Pairs of leaf springs, each leaf 2 mm thick and 30 mm wide at its ends, carry a vibrating bowl at 50 Hz, and this part lies between the two leaves at each clamped end so that they can't rub. From the centre of the clamped area, two M6 screws pass at 7.5 mm to each side across the leaf, and the clamp plate on top reaches 11 mm each way along it; the leaf must start to bend at that edge, because its free length sets the bowl's frequency. Each screw clamps with about 10 kN, the joint must not slip or settle, and 720 are needed a year.

The part must keep two leaves apart and pass on the full clamping force without settling. It is a flat plate of 1 mm stainless sheet, laser cut and tumbled so that no burr holds the stack open. Bare stainless needs no coating that could creep under load.

Both leaves bend into the same shape, side by side, so a gap of 1 mm is enough to keep them from touching.

The outline is 22 x 30 mm, as long as the clamp and as wide as the leaf. Its edge therefore lies in line with the clamp's, and both leaves have the same free length. Corners are rounded to 2 mm. Two 6.6 mm holes, 15 mm apart, clear the M6 screws.

About 588 mm² is left to bear 20 kN. That is 34 MPa, well within what the sheet stands without yielding.

CAD program (FreeCAD, mm):

```python
"""Leaf shim."""

import FreeCAD as App
import Part
from FreeCAD import Vector

CLEARANCE = {3: 3.4, 4: 4.5, 5: 5.5, 6: 6.6, 8: 9, 10: 11, 12: 13.5}

SHIM_T = 1
LEAF_WIDTH = 30


def pack_plate(t):
    plate = Part.makeBox(22, LEAF_WIDTH, t, Vector(-11, -LEAF_WIDTH / 2, 0))
    corners = [e for e in plate.Edges if e.BoundBox.ZLength > t / 2]
    plate = plate.makeFillet(2, corners)
    holes = [
        Part.makeCylinder(CLEARANCE[6] / 2, t + 2, Vector(0, y, -1))
        for y in (-LEAF_WIDTH / 4, LEAF_WIDTH / 4)
    ]
    return plate.cut(holes)


def make_leaf_shim():
    return pack_plate(SHIM_T)


result = make_leaf_shim()
Part.show(result)
```
